A small round board behind a brushed motor has to sense speed and direction and carry the plug socket. Datum is the motor's axis, with the socket opening toward +x.

A 6.35 mm boss passes right through the board. The motor's tabs, 2 x 0.4 mm, come up at y = ±9.2 and are soldered in. The cap that snaps over the edge is made for a disc 24.4 mm across and 1.6 mm thick.

A ring magnet 14 mm across with 22 poles turns above. Two Hall sensors read its rim from about 0.5 mm. Each has three legs at 1.27 mm pitch, with its face 0.75 mm inboard of them, and a holder with two 0.9 mm pegs, 3.2 mm apart and 1.55 mm outboard of the legs.

The socket has two rows of four 0.5 mm square pins at 2 mm pitch. Its mouth lies 9 mm beyond the inner row and must reach 13.5 mm from the axis. 9,000 a year, indoors.

Direction needs the two sensors' signals a quarter of a period apart. The magnet has 11 periods a turn, so sensors 90° apart are 11 / 4 = 2.75 periods apart, which is in quadrature. That spacing leaves far more room than neighbouring poles would. They stand at 135° and 225°, on the side away from the socket.

Their legs lie on an 8.3 mm radius, which puts the faces at 7.55 mm, 0.55 mm from the magnet.

The board is an ordinary 1.6 mm FR4 disc, 24.4 mm across, with a 6.5 mm hole for the boss. The socket's rows lie at x = 4.6 and 6.6 mm, so its mouth comes to 13.6 mm.

Holes follow the diagonals of what they take: 0.75 mm for the 0.5 mm square pins and the sensor legs, and 2.3 mm for the tabs. The holders' pegs get 1 mm holes, with 0.1 mm of play.

The model, in build123d:

```python
"""Encoder board."""

from build123d import *

TAB_SPAN = 18.4
BOARD_D = 24.4
BOARD_T = 1.6
BOARD_BORE = 6.5
TAB_HOLE = 2.3
SOCKET_PITCH = 2
SOCKET_COLUMNS = 4
SOCKET_PINS_X = 4.6
SOCKET_HOLE = 0.75
HALL_R, HALL_ANGLES, HALL_PITCH, HALL_HOLE = 8.3, (135, 225), 1.27, 0.75  # 2.75 periods apart on 11 pole pairs, so in quadrature
PEG_X = 1.55
PEG_SPAN = 3.2
PEG_HOLE = 1
HALL_PLACES = [Rot(Z=a) * Pos(HALL_R, 0) for a in HALL_ANGLES]
PEGS = [(PEG_X, side * PEG_SPAN / 2) for side in (-1, 1)]


def socket_pins():
    return [(SOCKET_PINS_X + row * SOCKET_PITCH, SOCKET_PITCH * (k - (SOCKET_COLUMNS - 1) / 2)) for k in range(SOCKET_COLUMNS) for row in (0, 1)]


with BuildPart() as board:
    with BuildSketch():
        Circle(BOARD_D / 2)
        Circle(BOARD_BORE / 2, mode=Mode.SUBTRACT)
        with GridLocations(0, TAB_SPAN, 1, 2):
            Circle(TAB_HOLE / 2, mode=Mode.SUBTRACT)
        with Locations(*socket_pins()):
            Circle(SOCKET_HOLE / 2, mode=Mode.SUBTRACT)
        with Locations(*HALL_PLACES):
            with GridLocations(0, HALL_PITCH, 1, 3):
                Circle(HALL_HOLE / 2, mode=Mode.SUBTRACT)
            with Locations(*PEGS):
                Circle(PEG_HOLE / 2, mode=Mode.SUBTRACT)
    extrude(amount=BOARD_T)

result = board.part
```
